The hub carries a rubber tyre round a motor that sits inside the wheel of a small balancing robot. Indoor floors; 100 a year.

Datum: the hub's outboard face, z inboard; in mm.

- Axle: a 9.9 post through the centre, and a 25 flange that bears on the hub at z 5.
- Four M3 screws on a 19 circle hold the hub. Each runs in a metal sleeve: shank 5.05 × 2.98, flange 7 × 1, foot on the axle's flange.
- Motor: 42 across, from z 7 to 29. Its inboard base does not turn.
- A fixed link passes at z −2.1, so screw heads may stand out by 1 at most.
- Tyre: 53.6 bore, 60 outside, 16 wide. It must not creep sideways.
- Load: 25.5 N at the tread on landing, and 0.11 N m of drive torque that reverses constantly, so no lash.

Reversing torque means the hub must be keyed without play. The four sleeves press into reamed 5 mm holes, each taking only 0.11 / (4 × 0.0095) = 3 N. Their seats leave a 3 mm web, which the sleeve flanges nip by 0.02 mm. The screws therefore clamp metal to metal and the PETG is barely squeezed.

The hub is a cup 22 mm deep with a 5 mm floor. Its 45 mm bore clears the motor by 1.5 mm all round, and the rim of 54 mm leaves a 4.5 mm wall. The tyre stretches by 0.4 mm onto the rim and is bonded. Flanges of 57 mm hold it at both sides and stay 1.5 mm below the tread.

It is printed on its outboard face. The inboard flange starts with a 45° ramp and needs no support. The sleeve seats do print over support, and are spot-faced to height. Four windows lie between the screws.

The part in CadQuery (millimetres):

```python
"""Hub. Origin at the outboard face, z inboard."""

import math
import cadquery as cq

SLEEVE_HOLE, SLEEVE_SEAT_D, SLEEVE_WEB = 5, 7.2, 3  # reamed and spot-faced
EDGE = 0.5
ROTOR_CIRCLE = 19
HUB_W, HUB_BORE, HUB_FLOOR = 22, 45, 5
HUB_PILOT = 10  # reamed
RIM_D, FLANGE_D, FLANGE_W = 54, 57, 3
WINDOW_R, WINDOW_ANGLE, WINDOW_CORNER = (13, 21.5), 46, 3


def turned(outline):
    """Revolves an outline of (radius, z) about z."""
    return cq.Workplane("XZ").polyline(outline).close().revolve(360, (0, 0, 0), (0, 1, 0))


step = (FLANGE_D - RIM_D) / 2
hub = turned([
    (HUB_PILOT / 2, 0), (FLANGE_D / 2 - 1.5, 0), (FLANGE_D / 2, 1.5), (FLANGE_D / 2, FLANGE_W), (RIM_D / 2, FLANGE_W),
    (RIM_D / 2, HUB_W - FLANGE_W), (FLANGE_D / 2, HUB_W - FLANGE_W + step), (FLANGE_D / 2, HUB_W - EDGE),
    (FLANGE_D / 2 - EDGE, HUB_W), (HUB_BORE / 2 + EDGE, HUB_W), (HUB_BORE / 2, HUB_W - EDGE), (HUB_BORE / 2, HUB_FLOOR),
    (HUB_PILOT / 2 + EDGE, HUB_FLOOR), (HUB_PILOT / 2, HUB_FLOOR - EDGE),  # pilot on the axle
])
hub = (
    hub.faces("<Z").workplane(origin=(0, 0, 0))
    .polarArray(ROTOR_CIRCLE / 2, 0, 360, 4)
    .cboreHole(SLEEVE_HOLE, SLEEVE_SEAT_D, HUB_FLOOR - SLEEVE_WEB)
)

half = math.radians(WINDOW_ANGLE / 2)
c, s = math.cos(half), math.sin(half)
r_in, r_out = WINDOW_R
window = (
    cq.Workplane("XY")
    .moveTo(r_in * c, -r_in * s)
    .lineTo(r_out * c, -r_out * s)
    .threePointArc((r_out, 0), (r_out * c, r_out * s))
    .lineTo(r_in * c, r_in * s)
    .threePointArc((r_in, 0), (r_in * c, -r_in * s))
    .close()
    .extrude(HUB_FLOOR)
    .edges("|Z").fillet(WINDOW_CORNER)
)
for angle in (45, 135, 225, 315):
    hub = hub.cut(window.rotate((0, 0, 0), (0, 0, 1), angle))

result = hub
```
